- Upper housing of a pool robot's pump head; keeps motor, battery and board dry at 3 m (0.3 bar). Also the handle: 110 N upward.
- Datum: motor axis, top of the deck below; y to the rear.
- Deck: 70 mm radius, running back to y = 82.
- Seal: 2.5 mm cord in a groove 3.2 mm wide and 1.9 deep; front arc R67, flanks R118 about (±72, 10), rear at y = 70.
- Ten 2.9 mm screws from below: (±33, −55), (±49, −21), (±52.5, 12), (±46, 45), (±19.5, 75.5).
- Inside: motor 36 mm across, 72 high; battery 38 × 38 at y = 41.5, 71 high; board 38 × 60 at y = 16, its back at 96, screws (−14, −9), (14, 41).
- On top: charging recess 14 × 7 at y = −38, two sealed M2 studs 7 apart; two more at (±9, 55); 31 mm switch wheel at y = 34; 4 mm lamp lens, glued into the roof at y = −8; a screwed cap, with a cord knotted under it at y = 7 that also lifts with 110 N.
- Sun, chlorine. 40,000 a year.

Water pressure helps here: about 10,000 mm² inside the seal × 0.03 N/mm² presses the shell onto its cord with 300 N. The ten screws mainly squeeze the cord and carry the lift, 11 N each if shared evenly. Lifted by the cord, the cap pulls on its two rear screws with 38 N each.

The shell is moulded in ASA for the sun, with 2.5 mm walls. A foot 2.9 mm wide runs over the groove and presses the cord. The bosses for the ten screws stand outside it, and those for the cap's screws are blind, so no screw opens the dry room.

Its sides draw in above the flared foot, and a thumb rest on each flank gives the hand a lip to lift by; two slides form them. The hollow of the rest alone is too shallow for 110 N: 1.3 mm at y = 24, nothing at its front end and under 3 mm at the rear. Half the load on a thumb 25 mm wide would be 55 / (25 × 1.3) = 1.7 N/mm², which hurts, and a wet hand slips off. So the lip stands out 6 mm further from y = 0 to 55, 2.5 mm thick; that brings the pressure down to 55 / (25 × 7.3) = 0.3 N/mm². Even with the load at its very edge, it bends with 55 × 6 / (25 × 2.5² / 6) = 13 N/mm², about a third of what ASA bears. Small holes and notches let air out from under the flares.

The roof steps down into wells for switch wheel, cord knot, charging plug and contacts. Each stud has a hexagonal seat against turning, with an O-ring seat below. A pivot and a stop peg for the switch wheel are moulded on. Tightness at 0.3 bar is to be tested.

The model, in build123d:

```python
"""Head shell. Heights count from the pool floor: the deck's top, the brief's zero, lies at z = 162."""

import functools
import math
from build123d import *

HEAD_WALL, HEAD_R, HEAD_REAR = 2.5, 70, 82
DECK_Z = 162
FLANK_AXIS, COWL_R = (72, 10), 121.2  # each flank is turned about an axis on the far side
FLANK = [(148, 168.5, 83), (140, 169.4, 81), (132.5, 170.9, 74), (125.6, 174.2, 56), (120.4, 179.2, 38), (117, 186, 19), (115.3, 195, 0)]  # the flare: radius, height, slope of its normal
FLANK_TOP = (100, 22, 125.2, 280)  # axis x, y, radius, height
CONE = [(HEAD_R, DECK_Z), (69.5, 169), (65.5, 192), (55.8, 234), (43, 280)]
HOOD_Z = 175  # the back steps out into a low, wet hood over the nozzle
BACK = [(HEAD_REAR + 0.15, DECK_Z - 9), (HEAD_REAR - 0.25, HOOD_Z), (71.7, HOOD_Z + 1), (71.3, 210), (53, 280)]
LEDGE_ARC, TOP_ARC = [(-70, 226), (0, 263), (70, 274)], [(-70, 250), (-20, 266), (70, 275)]
TIER_SIDE, TIER_IN, TIER_REAR = 2.2, 5, 39
THUMB_SHIFT, THUMB_IN, THUMB_Z, THUMB_LIP, THUMB_OUT = 5, 1, 234, 5, 6  # the last: how far the lip stands out from the flank
HEAD_BLEND, BROW, FLARE_VENT, HOOD_VENT, AIR_HOLE = 2, (32, 7, 1), (52, -12), (0, 76), 2  # the brow: width, height, how far it stands out
SEAL_IN = 2.8
SEAL_REAR = 70
SEAL_RIB = 2.9
SEAL_R = COWL_R - SEAL_IN
CORNER_SCREWS, FLANK_SCREWS = [(33, -55), (46, 45), (19.5, 75.5)], [(49, -21), (52.5, 12)]
SHELL_SCREWS = CORNER_SCREWS + FLANK_SCREWS
PACK = (38, 68)
PACK_Y = 41.5
PAD_SQUEEZED = 2.8
BOARD_Z = 258
BOARD_SCREWS = [(-14, -9), (14, 41)]
SWITCH_Y = 34
SWITCH_D = 31
SWITCH_Z = 267
SWITCH_T = 4.5
SWITCH_TURN = 90
MAGNET_R = 9
DETENT_ANGLE = -21
DETENT_R = 1.5
DETENT_REACH = 16.7
DETENT_RAMPS = (20, 25)  # slopes of the two notches, off and on, for a spring arm on the switch wheel; it leaves the first notch tip first, where friction adds to its force
CAP_SCREWS = [(9, -23), (19, 20)]
LAMP_Y = -8
LAMP_Z = 265.5
LENS_D = 4
KNOT_Y = 7
PORT_Y, PORT, PORT_Z, PORT_SEAT, PORT_PITCH, WIRE = -38, (14, 7), 253, 2.8, 7, 2
CONTACT, CONTACT_Z, WELL_DRAIN = (9, 55), 254, 6
STUD_HEX = (5, 1)
STUD_GRIP = 5
STUD_RING = (3.5, 1.4)
PILOT = 2.3
BOSS = 6.4
CUT, KEEP = Mode.SUBTRACT, Mode.INTERSECT
FAR = 300


def tan(degrees):
    return math.tan(math.radians(degrees))


def polar(r, degrees):
    return r * math.cos(math.radians(degrees)), r * math.sin(math.radians(degrees))


def pairs(places):
    """Each place, and its twin on the other side."""
    return [(s * x, y) for x, y in places for s in (1, -1)]


def shifted(points, d):
    """A polygon with every side moved inward by d."""
    p = [Vector(q) for q in points]
    way = math.copysign(1, sum(a.cross(b).Z for a, b in zip(p, p[1:] + p[:1])))
    n = [Vector(0, 0, way).cross(b - a).normalized() for a, b in zip(p, p[1:] + p[:1])]
    return [tuple(q + (u + v) * d / (1 + u.dot(v)))[:2] for q, u, v in zip(p, n[-1:] + n[:-1], n)]


def outline(points, radii=(), plane=Plane.XY):
    """A sketch of a polygon with a radius at each corner that has one."""
    with BuildSketch(plane) as s:
        Polygon(*points, align=None)
        for point, r in zip(points, radii):
            if r > 0:
                fillet(s.vertices().sort_by_distance((*point, 0))[0], r)
    return s.sketch


def through(points, plane, half=FAR, radii=(), mode=Mode.ADD):
    """Feature: a profile extruded to both sides of its plane."""
    extrude(outline(points, radii, plane), half, both=True, mode=mode)


def posts(places, d, z0, z1, draft=1.0, mode=Mode.ADD):
    """Feature: round bosses or cored holes, d across at z0 and narrowing toward z1."""
    high, way = abs(z1 - z0), (0, 0, math.copysign(1, z1 - z0))
    planes = [Plane((x, y, z0), z_dir=way) for x, y in places]
    add([Solid.make_cone(d / 2, d / 2 - high * tan(draft), high, p) if draft else Solid.make_cylinder(d / 2, high, p) for p in planes], mode=mode)


def pads(places, size, z0, z1, r=0.0, draft=1.0, mode=Mode.ADD):
    """Feature: rectangular pads, ribs or pockets at (x, y) or (x, y, angle), of that size at z0 and narrowing toward z1."""
    with BuildSketch() as s:
        RectangleRounded(*size, r) if r else Rectangle(*size)
    pad = Solid.extrude_taper(s.face(), (0, 0, abs(z1 - z0)), draft) if draft else Solid.extrude(s.face(), (0, 0, abs(z1 - z0)))
    add([Pos(x, y, z0) * Rot(0, 0, sum(turn)) * Rot(180 * (z1 < z0), 0, 0) * pad for x, y, *turn in places], mode=mode)


def turned(points, radii=(), mode=Mode.ADD):
    """Feature: a profile of (radius, height) revolved about z."""
    revolve(outline(points, radii, Plane.XZ), Axis.Z, mode=mode)


def both_sides(shape):
    return [shape, shape.mirror(Plane.YZ)]


def lens(r, axis=FLANK_AXIS):
    """What two circles about the flanks' axes have in common."""
    with BuildSketch() as s:
        with Locations(axis):
            Circle(r)
        with Locations((-axis[0], axis[1])):
            Circle(r, mode=KEEP)
    return s.sketch


def seal_plan(out, z):
    """The housing seal's centre line, or a line that far outside it."""
    with BuildSketch(Plane.XY.offset(z)) as s:
        Circle(HEAD_R - SEAL_IN + out)
        with Locations((0, (SEAL_REAR + out) / 2)):
            Rectangle(FAR, SEAL_REAR + out)
        add(lens(SEAL_R + out), mode=KEEP)
        fillet(s.vertices().filter_by(lambda v: abs(v.Y) > 50 and abs(v.X) > 1), 7 + out)
    return s.sketch


def flank_circle(z, inset=0.0, shift=0.0):
    """The section of the flank at -x, above its flare."""
    (r0, z0, _), (x1, y1, r1, z1) = FLANK[-1], FLANK_TOP
    x, y, r = (a + (b - a) * (z - z0) / (z1 - z0) for a, b in zip((*FLANK_AXIS, r0), (x1, y1, r1)))
    with BuildSketch(Plane.XY.offset(z)) as s:
        with Locations((x, y - shift)):
            Circle(r - inset)
    return s.sketch


@functools.cache
def flank(inset):
    """All that lies inside the flank at -x: a flare about an axis on the far side, which flows into a leaning cone."""
    flare = [(r - polar(inset, normal)[0], z - polar(inset, normal)[1]) for r, z, normal in FLANK[:-1]]
    rings = []
    for r, z in flare:
        with BuildSketch(Plane((*FLANK_AXIS, z))) as s:
            Circle(r)
        rings.append(s.sketch)
    with BuildPart() as p:
        loft([*rings, *[flank_circle(z, inset) for z in range(FLANK[-1][1] + 1, FLANK_TOP[3] + 1, 12)]])
        posts([FLANK_AXIS], 2 * flare[0][0] + 20, 150, flare[0][1] + 0.05, 0)
    return p.part


def cone(inset):
    """The head's round front."""
    with BuildPart() as p:
        with BuildSketch(Plane.XZ):
            with BuildLine():
                line = [(r - inset, z - inset * (z == DECK_Z)) for r, z in CONE]
                Polyline(line[-1], (0, line[-1][1]), (0, line[0][1]), line[0])
                Spline(*line)
            make_face()
        revolve(axis=Axis.Z)
    return p.part.rotate(Axis.Z, 90)


def under(arc, rise=0.0):
    """All that lies under an arc in the head's side view."""
    line = [(y, z + rise) for y, z in arc]
    with BuildPart() as p:
        with BuildSketch(Plane.YZ):
            with BuildLine():
                ThreePointArc(*line)
                Polyline(line[-1], (150, line[-1][1]), (150, 100), (-150, 100), (-150, line[0][1]), line[0])
            make_face()
        extrude(amount=150, both=True)
    return p.part


def top_z(y, rise=0.0):
    return max(point.Z for point, _ in under(TOP_ARC, rise).find_intersection_points(Axis((0, y, 0), (0, 0, 1))))


def thumb_rest(wall=0.0):
    """What a thumb rest takes out of the flank at -x; inside the shell it runs on to the top, so that the core can leave."""
    low = THUMB_Z - wall
    with BuildPart() as p:
        pads([(-50, 24)], (90, 92), low - 9, 279, draft=0)
        loft([flank_circle(z, inset + wall, THUMB_SHIFT) for z, inset in ((low - 10, -7), (low, THUMB_IN), (280, THUMB_IN))], ruled=True, mode=CUT)
        if not wall:
            add(under(LEDGE_ARC, -THUMB_LIP), mode=KEEP)
    return p.part


def thumb_lip():
    """What stands out from the flank at -x to lift by; the thumb rest, cut afterwards, shapes its underside."""
    with BuildPart() as p:
        through([(-20, -7), (-60, 13), (-60, 53), (-20, 55)], Plane.XY)
        loft([flank_circle(z, -THUMB_OUT) for z in (245, 279)], ruled=True, mode=KEEP)
        add(under(LEDGE_ARC, HEAD_WALL - THUMB_LIP), mode=KEEP)
    return p.part


def port(out, z0, z1, draft=0.0, mode=Mode.ADD):
    """Feature: the charging port's shape, grown by out. One round and one square end key the plug."""
    x, y = PORT[0] / 2 + out, PORT[1] / 2 + out
    def section(z, d):
        return outline(shifted([(x, PORT_Y - y), (x, PORT_Y + y), (-x, PORT_Y + y), (-x, PORT_Y - y)], d), (y - d - 0.1, y - d - 0.1, 0.8, 0.8), Plane.XY.offset(z))
    add(Solid.make_loft([section(z0, 0).wire(), section(z1, abs(z1 - z0) * tan(draft)).wire()], ruled=True), mode=mode)


def studs_at():
    """The charging pins and the water contacts: x, y and the height of the floor that they stand in."""
    return [*[(x, y, PORT_Z) for x, y in pairs([(PORT_PITCH / 2, PORT_Y)])], *[(x, y, CONTACT_Z) for x, y in pairs([CONTACT])]]


def hexagon(across, z0, z1, at=Location(), mode=Mode.ADD):
    """Feature: a hexagonal prism with two corners on x."""
    extrude(at * outline([polar(across / math.sqrt(3), a) for a in range(0, 360, 60)], plane=Plane.XY.offset(z0)), z1 - z0, mode=mode)


def front_creases(form):
    """The two edges in which the head's round front meets its flanks."""
    return form.edges().filter_by(lambda e: abs(e.center().X) > 5 and e.bounding_box().min.Y < -40 and e.bounding_box().size.Z > 15 and e.bounding_box().max.Z < 265)


def head_form(wall):
    """The shell's outside, or with a wall, the room inside it."""
    w, g = wall, 2 * wall
    with BuildPart() as cowl:
        loft([Pos(0, 0, z) * lens(COWL_R - w - d) for z, d in ((DECK_Z - w, 0), (280, 2.5))], ruled=True)
        through(shifted([(20, BACK[0][1]), *BACK, (20, 280)], w), Plane.YZ, radii=(0, 0, 3.3 - w, 1 + w), mode=KEEP)
    with BuildPart() as side:
        loft([flank_circle(z, TIER_SIDE + w) for z in (228, 279)], ruled=True)
    with BuildPart() as tier:
        add(cone(TIER_IN + w))
        pads([(0, -20)], (FAR, 2 * (TIER_REAR + 20 - w) + 1.6), 226, 281, mode=KEEP)
        for keep in (*both_sides(side.part), under(TOP_ARC, -w)):
            add(keep, mode=KEEP)
        if not wall:
            fillet(front_creases(tier), 2 * HEAD_BLEND)
    with BuildPart() as wells:  # for switch wheel, cord's knot, charging port and water contacts
        posts([(0, SWITCH_Y)], SWITCH_D + 1.4 + g, 280, SWITCH_Z - w)
        posts([(0, KNOT_Y)], 9 + g, 280, SWITCH_Z - 2 - w)
        port(0.4 + w, 270, PORT_Z - w if w else PORT_Z + PORT_SEAT, 0.5)
        pads([(0, CONTACT[1] + 6)] if w else pairs([(CONTACT[0], CONTACT[1] + 6)]), (60, 19.5 + g) if w else (15.5, 19.5), 280, CONTACT_Z - w, 3)
    with BuildPart() as p:
        add([cone(w), cowl.part])
        for keep in (*both_sides(flank(w)), under(LEDGE_ARC, -w * 1.1)):
            add(keep, mode=KEEP)
        if not wall:
            fillet(front_creases(p), HEAD_BLEND)
        add(tier.part)
        if not wall:
            add(both_sides(thumb_lip()))
        add([*both_sides(thumb_rest(w)), wells.part], mode=CUT)
    return p.part


def skirt_vents():
    """Notches in the shell's rim: the pair at the sides lets the air out of its wet skirt, the pair in front is shallow and blind."""
    with BuildPart() as p:
        pads([(*polar(HEAD_R, a), a) for a in (-24, -156)], (8, 3.5), DECK_Z - 1, DECK_Z + 1.8)
        pads([(*polar(HEAD_R + 0.6, a), a) for a in (-81, -99)], (3, 3.5), DECK_Z - 1, DECK_Z + 3)
    return p.part


def air_holes():
    """Holes that let the air out from under flares and hood."""
    return [*pairs([FLARE_VENT]), HOOD_VENT]


def cap_screws():
    """Places of the top cap's screws, and the height of the roof there."""
    return [(x, y, top_z(y)) for x, y in pairs(CAP_SCREWS)]


@functools.cache
def make_head_shell():
    rib = SEAL_RIB / 2
    with BuildPart() as dry:  # inside the sealing rib
        loft([seal_plan(-rib, DECK_Z - 1), seal_plan(-rib - 0.65, DECK_Z + 34), seal_plan(-rib - 2.2, 280)], ruled=True)
    with BuildPart() as wet:  # under flares and hood
        posts([(0, 0)], 2 * (HEAD_R - HEAD_WALL) + 2, DECK_Z - 1, 185)
        pads([(0, -4.5)], (FAR, 115), DECK_Z - 2, 186, mode=KEEP)
        pads([(0, HOOD_VENT[1])], (FAR, 10), DECK_Z - 1, HOOD_Z - 1)
        loft([seal_plan(rib + d, z) for z, d in ((DECK_Z - 2, 0), (186, 0.3))], ruled=True, mode=CUT)
        posts(pairs(CORNER_SCREWS), BOSS + 2.2, 186, DECK_Z - 2, 0.5, CUT)
        posts(pairs(FLANK_SCREWS), BOSS + 0.6, 186, DECK_Z - 2, mode=CUT)
        pads(pairs([(x - 3, y) for x, y in FLANK_SCREWS]), (6, 4), 186, DECK_Z - 2, mode=CUT)
    with BuildPart() as inner:
        posts(BOARD_SCREWS, BOSS + 0.4, 278, BOARD_Z, 0.5)
        for x, y, z in cap_screws():
            posts([(x, y)], 5.4, 280, z - 10.2)
        for x, y, z in studs_at():
            posts([(x, y)], PORT_PITCH + 1, z, z - STUD_GRIP)
        posts([(0, LAMP_Y)], LENS_D + 4.4, 275, LAMP_Z)
        pads([(0, PACK_Y + 22)], (2.4, 26), 270, DECK_Z + PAD_SQUEEZED + PACK[1], draft=0.5)  # holds the battery down
    with BuildPart() as room:
        add(head_form(HEAD_WALL))
        add([dry.part, wet.part], mode=KEEP)
        add(inner.part, mode=CUT)
    with BuildPart() as brow:
        turned([(HEAD_R - 1, DECK_Z), (HEAD_R + BROW[2], DECK_Z), (HEAD_R + BROW[2] - 0.2, DECK_Z + BROW[1] - 1), (HEAD_R - 1, DECK_Z + BROW[1] + 0.5)], (0, 0, 1.5))
        pads([(0, -HEAD_R)], (BROW[0], 20), DECK_Z - 1, DECK_Z + 10, draft=5, mode=KEEP)
    with BuildPart() as holes:
        posts(pairs(SHELL_SCREWS), PILOT + 0.1, DECK_Z - 1, DECK_Z + 9.8, 0.55)
        posts(BOARD_SCREWS, PILOT, BOARD_Z - 1, BOARD_Z + 7, 0)
        for x, y, z in cap_screws():
            posts([(x, y)], 1.7, 280, z - 8.6, 0)
        posts([(0, LAMP_Y)], LENS_D + 0.1, 280, LAMP_Z - 1, 0)
        port(0, PORT_Z + PORT_SEAT + 1, PORT_Z)
        for x, y, z in studs_at():
            hexagon(STUD_HEX[0] + 0.1, z - STUD_HEX[1], z + 0.5, Pos(x, y) * Rot(0, 0, 90))
            posts([(x, y)], STUD_RING[0], z, z - STUD_HEX[1] - STUD_RING[1], 0)
            posts([(x, y)], WIRE + 0.1, z, z - STUD_GRIP - 1, 0)
        pads([(0, PORT_Y - 8)], (2, 12), 270, PORT_Z + PORT_SEAT + 0.3, draft=0.5)  # drains of the port
        through([(-53.6, 240), (-55.8, 231), (-60, 231), (-60, 240)], Plane.YZ, 1)
        pads(pairs([(WELL_DRAIN, SWITCH_Y + SWITCH_D / 2 + 1)]), (3, 6), 280, SWITCH_Z, draft=0.5)  # drains of the switch's well
        for s, ramp in zip((1, -1), DETENT_RAMPS):  # the switch's two notches
            apex = DETENT_REACH + DETENT_R * (1 / math.cos(math.radians(ramp)) - 1)
            notch = Pos(0, SWITCH_Y, SWITCH_Z) * Rot(0, 0, DETENT_ANGLE + s * SWITCH_TURN / 2) * outline([(apex, 0), (apex - 5 * tan(ramp), 5), (apex - 5 * tan(ramp), -5)])
            extrude(notch, 12, taper=-0.5)
        posts(air_holes(), AIR_HOLE, DECK_Z + 5, HOOD_Z + 3, 0)
        add(skirt_vents())
    with BuildPart() as p:
        add([head_form(0), brow.part])
        add(room.part, mode=CUT)
        add(holes.part, mode=CUT)
        add([Solid.make_cone(2, 1.94, SWITCH_T + 2.4, Plane((0, SWITCH_Y, SWITCH_Z))), Solid.make_cylinder(1.5, 2.4, Plane((0, SWITCH_Y + MAGNET_R, SWITCH_Z)))])  # the switch wheel's pivot and stop
    return p.part


result = make_head_shell()
```
